In a switchgear panel, a lever on each side wall moves a safety shutter, and this bracket carries the lever's pivot and stops the lever at rest. Measured from the inner face of the wall, which is 3 mm steel sheet, the pivot screw's shoulder seats at 42.7 mm; its thread is M8, and the lever on it is a bar of 6 mm plate, 30 mm wide, which rests level and swings 19°, so its stop lies above it on the right wall and below it on the left. The pivot bears about 210 N, estimated from 60 N at the lever's tip, 400 mm away, and a roller on a 33° ramp, 110 mm away; the panel stands indoors with occasional condensation, and 4,000 brackets are needed a year, two for each panel.

The pivot stands well off a thin wall, so I fold a hat from 4 mm S235. Its crown rests on two legs, which leaves the pivot between supports instead of overhung. Each foot takes two 4.8 mm rivets, and the two pairs are 104 mm apart, which spreads the load over the sheet.

The M8 thread in the crown has 4 / 1.25 = 3.2 turns, enough for 210 N. Beside it, a reamed 6 mm hole holds a spring pin as the stop. The hole lies 18.5 mm off the lever's centre line. At 18.1 mm, a pin of just 6 mm would clear the resting lever's edge by 18.1 - 3 - 15 = 0.1 mm. But a slotted spring pin is 6.4 to 6.7 mm wide before it is driven in, and it opens again towards that size where it stands out of the hole. Its flank could then lie 18.1 - 3.35 = 14.75 mm away, 0.25 mm inside the lever's edge. At 18 mm from the pivot, that would hold the lever's tip, and the shutter with it, up to 0.25 / 18 x 400 = 5.6 mm off its rest. The hole at 18.5 mm leaves at least 18.5 - 3.35 - 15 = 0.15 mm. With a pin that stays at 6 mm the gap is 0.5 mm, and the tip can go 0.5 / 18 x 400 = 11 mm past level, but that way leads off the shutter, which stays at rest. The crown is 64 mm wide, so its flat part reaches 24 mm from the middle and holds this hole clear of the bend.

Turned upside down, the same piece fits the left wall, with its stop below the lever. The sheet is laser-cut, bent and zinc-plated against condensation.

CAD program (FreeCAD, mm):

```python
"""Lever bracket. x = 0 lies on the right wall."""

import math
import FreeCAD as App
import Part
from FreeCAD import Vector

WIDTH = 800
PLATE = 3
WALL_OUT = WIDTH / 2 - 2  # the rivet heads stay within the panel pitch
WALL = WALL_OUT - PLATE
LEVER_X = 346.2
LEVER_STOP = (18, 18.5)  # clears the resting lever with a slotted pin that opens to 6.7
X, Z = Vector(1, 0, 0), Vector(0, 0, 1)
RIVET_HOLE = 5


def outline(corners):
    """A polygon; a third number rounds that corner."""
    points = [Vector(c[0], c[1], 0) for c in corners]
    bends = []
    for i, corner in enumerate(corners):
        point = points[i]
        if len(corner) < 3:
            bends.append((point,))
            continue
        radius = corner[2]
        back = (points[i - 1] - point).normalize()
        ahead = (points[(i + 1) % len(points)] - point).normalize()
        half = back.getAngle(ahead) / 2
        length = radius / math.tan(half)
        middle = point + (back + ahead).normalize() * (radius / math.sin(half) - radius)
        bends.append((point + back * length, middle, point + ahead * length))
    edges = []
    for before, after in zip(bends[-1:] + bends, bends):
        edges.append(Part.LineSegment(before[-1], after[0]).toShape())
        if len(after) == 3:
            edges.append(Part.Arc(*after).toShape())
    return Part.Face(Part.Wire(edges))


def bore(d, start, end, centres=((0, 0),)):
    return [Part.makeCylinder(d / 2, end - start, Vector(start, y, z), X) for y, z in centres]


def folded(line, t, start, end, inside=1):
    """Sheet bent at an inside radius of so many thicknesses. The line is one face; the metal lies to its left (to its right if t is negative)."""
    points = [Vector(x, y, 0) for x, y in line]
    runs = [(b - a).normalize() for a, b in zip(points, points[1:])]
    near, far = [], []
    for point, before, after in zip(points, runs[:1] + runs, runs + runs[-1:]):
        across = point + Z.cross(before + after) * (t / (1 + before.dot(after)))
        turn = before.cross(after).z * t
        radii = ((), ()) if abs(turn) < 1e-9 else (((inside + 1) * abs(t),), (inside * abs(t),))[::1 if turn > 0 else -1]
        near.append((point.x, point.y, *radii[0]))
        far.append((across.x, across.y, *radii[1]))
    sheet = outline(near + far[::-1])
    sheet.translate(Z * start)
    return sheet.extrude(Z * (end - start))


face = LEVER_X + 6.1 - WALL
bracket = folded([(-4, -64), (-4, -32), (face, -32), (face, 32), (-4, 32), (-4, 64)], -4, -30, 30)
holes = bore(6, face, face + 4, [LEVER_STOP])
holes += bore(8, face, face + 4)
holes += bore(RIVET_HOLE, -4, 0, [(y, z) for y in (-52, 52) for z in (-13, 13)])
for hole in holes:
    bracket = bracket.cut(hole)

result = bracket
Part.show(result)
```
